- Closes the cylinder of an air gripper, seats its springs and bolts to a robot adapter 50 mm across.
- Datum: axis and joint with the housing (z0, cylinder upward).
- Housing: bore 35, mouth 35.8 over the first 1.5; eight M3 threads at r21.25, 14/69/111/166/194/226/314/346°; 3 mm pin at 90°, same radius, 6 proud; air ducts at x±7.5, y−18.7; duct A, at x−7.5, feeds the spring side.
- Piston: stop its flat underside at z3.98. There its 19 mm hub reaches z−7.0, and an 8 mm washer and screw head reach z−12.0.
- Springs: outer 30 outside, inner 19.6 inside; lower ends at z−13.
- Adapter: no lower than z−20; M4 screws r22 at 30/150/270°, through to threads in the housing; 3 mm dowels r22.5 at 0/180°; air outlets below the ducts, closable by M3 plugs.
- Switch cables leave the housing's 4.3 mm slots, centred on r21.1 at 50/130°, and run outward.
- Load: 6.5 bar plus 246 N of springs. 1,500 a year.

The spring seat at z −13 plus a 1.5 mm floor makes the flange 14.5 mm high. A 0.2 mm recess leaves 1.3 mm of floor under the springs. Air and springs load its rim with about 730 N, or 7.5 N/mm, which bends the 5.9 mm wide ring to about 80 MPa. That is low for 7075-T6.

The part is turned on both sides, milled for holes and notches, and hard anodised.

One ring pocket holds both springs. Its 30.8 mm wall guides the outer one and a 19 mm post the inner one. A 9 mm well in the post clears the piston screw.

The spigot's top is the piston stop. It also carries the O-ring, because the cable notches leave under 1 mm of flat land beside the bore's mouth. A slit from one duct into the pocket, below that ring, feeds the spring side.

The model, in build123d:

```python
"""Spring cap. Here z = 0 is the mounting face, 14.5 below the joint with the housing."""

from math import cos, hypot, radians, sin, tan
from build123d import *

STROKE = 4                        # of each jaw
SIDE_ANGLES = (30, 150, 270)
BODY_D = 50                       # as wide as the adapter
EDGE = 0.2                        # broken edges
LEAD = 0.3                        # lead-in chamfers
TAP_DRILL = {2: 1.6, 2.5: 2.05, 3: 2.5, 4: 3.3, 5: 4.2}
BORE_D, BORE_DEPTH = 35, 13.8
MOUNT_R = 22
MOUNT_CLEAR = 4.5
DOWEL_R, DOWEL_D, DOWEL_ANGLES = 22.5, 3, (0, 180)
DOWEL_DEPTH = 6
SENSOR_ANGLES = (50, 130)
NOTCH_R, NOTCH_W = 21.35, 5.2
DIRECT_PORTS = ((-7.5, -18.7), (7.5, -18.7))
DIRECT_M = 3
DIRECT_THREAD = 4.5
DIRECT_DEPTH = 5.5
DUCT_D = 2
INLET_R = 15.7
FEED_D, FEED_H, FEED_R, FEED_Z = 14, 2, 13.2, 10.5  # slit from duct A into the spring room, under the cap seal
WEDGE_ANGLE = 40
PISTON_H = 5.05
HUB_D = 19
CAP_GROOVE_D = 32.5
CAP_GROOVE_W = 2
CAP_GROOVE_Z = 1.2
DUCT_SEAT_D = 4.4
DUCT_SEAT_DEPTH = 0.8
SPRING_Z = 1.5
CAP_H = 14.5
RECESS_D, RECESS_DEPTH = 32, 0.2
SCREW_R, SCREW_ANGLES = 21.25, (14, 69, 111, 166, 194, 226, 314, 346)
SCREW_CLEAR = 3.4
SCREW_SEAT_D = 5.9
SCREW_SEAT_Z = 3.3
SPIGOT_PLAY = 0.12                # anodising takes 0.05 of it
CAP_PIN_D, CAP_PIN_L, CAP_PIN_FIT, CAP_PIN_SINK, CAP_PIN_ANGLE = 3, 12, 0.02, 6, 90
POCKET_D, POST_Z, POST_LEAD = 30.8, 7, 0.6
WELL_D, WELL_Z = 9, 2             # room for the piston screw
PISTON_STROKE = STROKE / tan(radians(WEDGE_ANGLE))
PISTON_Z = BORE_DEPTH - PISTON_H
SPIGOT_TOP = CAP_H + PISTON_Z - PISTON_STROKE
CAP_RING_Z = CAP_H + CAP_GROOVE_Z + CAP_GROOVE_W / 2
DOWN = (Align.CENTER, Align.CENTER, Align.MAX)


def polar(r, angle, offset=0):
    """The point r out along angle, and offset to the left of that line."""
    a = radians(angle)
    return r * cos(a) - offset * sin(a), r * sin(a) + offset * cos(a)


def from_below(points, z=0):
    """Planes that look down, for holes that enter from underneath."""
    return [Plane((x, y, z), x_dir=(1, 0, 0), z_dir=(0, 0, -1)) for x, y in points]


def bore(d, depth):
    Cylinder(d / 2, depth, align=DOWN, mode=Mode.SUBTRACT)


def countersink(d, to_d, angle=90):
    Cone(to_d / 2, d / 2, (d - to_d) / 2 / tan(radians(angle / 2)), align=DOWN, mode=Mode.SUBTRACT)


def pocket(d, depth):
    bore(d, depth)
    countersink(d + 2 * LEAD, d)


def tapped(m, thread, depth, mouth=0):
    bore(TAP_DRILL[m], depth)
    bore(m, thread)
    if mouth:
        countersink(mouth, m)


SCREW_POINTS = [polar(SCREW_R, a) for a in SCREW_ANGLES]
MOUNT_POINTS = [polar(MOUNT_R, a) for a in SIDE_ANGLES]
CAP_PIN_POINT = polar(SCREW_R, CAP_PIN_ANGLE)
FEED_POINT, INLET_POINT = (tuple(v * r / hypot(*duct) for v in duct) for duct, r in zip(DIRECT_PORTS, (FEED_R, INLET_R)))

body_r, spigot_r, pocket_r, post_r = BODY_D / 2, (BORE_D - SPIGOT_PLAY) / 2, POCKET_D / 2, HUB_D / 2
low, high = CAP_RING_Z - CAP_GROOVE_W / 2, CAP_RING_Z + CAP_GROOVE_W / 2
with BuildPart() as cap:
    with BuildSketch(Plane.XZ):
        Polygon((0, RECESS_DEPTH), (RECESS_D / 2, RECESS_DEPTH), (RECESS_D / 2, 0), (body_r - LEAD, 0), (body_r, LEAD),
                (body_r, CAP_H - EDGE), (body_r - EDGE, CAP_H), (spigot_r, CAP_H),
                (spigot_r, low), (CAP_GROOVE_D / 2, low), (CAP_GROOVE_D / 2, high), (spigot_r, high),
                (spigot_r, SPIGOT_TOP - EDGE), (spigot_r - EDGE, SPIGOT_TOP), (pocket_r + LEAD, SPIGOT_TOP), (pocket_r, SPIGOT_TOP - LEAD),
                (pocket_r, SPRING_Z), (post_r, SPRING_Z), (post_r, POST_Z - POST_LEAD), (post_r - POST_LEAD, POST_Z),
                (WELL_D / 2, POST_Z), (WELL_D / 2, WELL_Z), (0, WELL_Z), align=None)
    revolve(axis=Axis.Z)
    with Locations((*CAP_PIN_POINT, CAP_H)):
        pocket(CAP_PIN_D + CAP_PIN_FIT, CAP_PIN_L - CAP_PIN_SINK + LEAD)
    with BuildSketch():
        with Locations(*[Location(polar(body_r, a), a) for a in SENSOR_ANGLES]):
            SlotCenterToCenter(2 * (body_r - NOTCH_R), NOTCH_W)
    extrude(amount=CAP_H, mode=Mode.SUBTRACT)
    with Locations(*from_below(SCREW_POINTS)):
        bore(SCREW_CLEAR, CAP_H)
        bore(SCREW_SEAT_D, SCREW_SEAT_Z)
        countersink(SCREW_SEAT_D + 2 * EDGE, SCREW_SEAT_D)
    with Locations(*from_below(MOUNT_POINTS)):
        bore(MOUNT_CLEAR, CAP_H)
    with Locations(*from_below([polar(DOWEL_R, a) for a in DOWEL_ANGLES])):
        bore(DOWEL_D, DOWEL_DEPTH)
        countersink(DOWEL_D + 2 * EDGE, DOWEL_D)
    with Locations(*from_below(DIRECT_PORTS)):
        tapped(DIRECT_M, DIRECT_THREAD, DIRECT_DEPTH)
        bore(DUCT_D, CAP_H)
    with Locations(*[(*p, CAP_H) for p in DIRECT_PORTS]):
        bore(DUCT_SEAT_D, DUCT_SEAT_DEPTH)
    with Locations((*FEED_POINT, FEED_Z + FEED_H)):
        bore(FEED_D, FEED_H)

result = cap.part
```
